Design the lower end of a spray wand: it holds the motor of a spinning disc and brings liquid onto that disc.

Heights are from your part's lower face, z up, on the shaft's axis. The motor, 32 mm across and 350 W, seats at z = 30 with a 9.95 mm pilot and two M3 threads at (±12, 0). Its 6 mm shaft runs down through a sealed 686 bearing (13 x 5 mm) flush with z = 0. The wand's housing ends at z = 18, 50 mm outside, with a bore of 44.5 mm narrowing to 44.1 mm at z = 35; two M3 screws enter through it at z = 24, from ±y.

A hose elbow with an M8 thread, 8 mm long, comes in along y at z = 9. The disc's floor lies at z = -9 and catches liquid between radii 6 and 19. Flow is up to 6 L/min of pesticide, and the shaft turns at 16,000 rpm. 6,000 a year.

At 16,000 rpm the motor's pilot and the bearing must share one axis, so I turn the part from bar. Aluminium also leads the motor's heat into the passing liquid, and anodising protects it.

A 44 mm spigot enters the housing, and a 47 mm shoulder closes its mouth. Below, the nose narrows to 42 mm, where the elbow screws into a tapped side hole. That hole meets a 5 mm drilling which drops the liquid 10.5 mm from the axis, inside the disc's floor and clear of the bearing; 6 L/min leaves it at 5 m/s. No liquid has to pass a shaft seal.

The bearing's seat is 13.04 mm wide, so that the bearing lines up on the shaft and is then bonded. The M3 screws for the motor run up through the whole part.

CAD program (build123d, mm):

```python
"""Feed cover. Carries the atomizer's motor, and leads the liquid from the side onto the disc.

Here z is measured from the wand's pivot: the part's lower face, z = 0 in the brief, lies at z = -240.
"""

from build123d import *

CUT = Mode.SUBTRACT
SIDES = (1, -1)
NOZZLE_END = -222
NOZZLE_SCREW_Z = -216
FEED_D, FEED_SPIGOT_D, FEED_Z = 47, 44, (-210, -240)
FEED_INLET_Z = -231
FEED_OUTLET_Y = 10.5
FEED_R = 12
INLET_HOLE = (10, 12.5)  # tapped and drilled depth


def level(z):
    return Plane.XY.offset(z)


def discs(plane, d, points=((0, 0),)):
    with BuildSketch(plane) as sketch:
        with Locations(*points):
            Circle(d / 2)
    return sketch.sketch


def outline(plane, points, r=0, inset=0):
    """A polygon, with its corners rounded to r, then drawn in by inset."""
    turn = sum(a[0] * b[1] - a[1] * b[0] for a, b in zip(points, [*points[1:], points[0]]))
    with BuildSketch(plane) as sketch:
        Polygon(*(points if turn > 0 else points[::-1]), align=None)
        if r:
            fillet(sketch.vertices(), r)
        if inset:
            offset(amount=-inset)
    return sketch.sketch


def section(points):
    """Half a section, as (radius, z), to revolve about Z."""
    return outline(Plane.XZ, points)


def drilled(d, depth):
    """The half section of a blind hole from z = 0 down, with the drill's point."""
    return section([(0, 0), (d / 2, 0), (d / 2, -depth), (0, -depth - 0.3 * d)])


def tapped_hole(d, core, thread, depth):
    with BuildPart() as hole:
        revolve(drilled(core, depth))
        extrude(discs(level(0), d), -thread)
    return hole.part


FEED_NOSE = [(19, FEED_Z[1]), (21, FEED_Z[1] + 2), (21, NOZZLE_END - 3), (FEED_D / 2, NOZZLE_END - 1.5), (FEED_D / 2, NOZZLE_END)]
FEED_SPIGOT = [(FEED_SPIGOT_D / 2 - 0.8, FEED_Z[0]), (FEED_SPIGOT_D / 2, FEED_Z[0] - 0.8), (FEED_SPIGOT_D / 2, NOZZLE_END)]
FEED_BORE = [(6.9, FEED_Z[1]), (6.52, FEED_Z[1] + 0.4), (6.52, FEED_Z[1] + 5), (5, FEED_Z[1] + 5)]  # a sealed 686 bearing finds the shaft's line here, and is bonded
FEED_SCREWS = [(s * FEED_R, 0) for s in SIDES]

inlet, outlet, screw_hole = tapped_hole(8, 6.8, *INLET_HOLE), drilled(5, FEED_INLET_Z - FEED_Z[1]), tapped_hole(3, 2.5, 9, 12)
with BuildPart() as cover:
    revolve(section([*FEED_NOSE, *FEED_SPIGOT[::-1], (5, FEED_Z[0]), *FEED_BORE[::-1]]))
    extrude(discs(level(FEED_Z[0]), 3.4, FEED_SCREWS), FEED_Z[1] - FEED_Z[0], mode=CUT)
    with Locations(*[Pos(0, j * FEED_SPIGOT_D / 2, NOZZLE_SCREW_Z) * Rot(-90 * j, 0, 0) for j in SIDES]):
        add(screw_hole, mode=CUT)
    with Locations(Pos(0, 21, FEED_INLET_Z) * Rot(-90, 0, 0)):
        add(inlet, mode=CUT)
    revolve(Pos(0, FEED_OUTLET_Y, FEED_Z[1]) * Rot(180, 0, 0) * outlet, Axis((0, FEED_OUTLET_Y, 0), (0, 0, 1)), mode=CUT)

result = cover.part
```
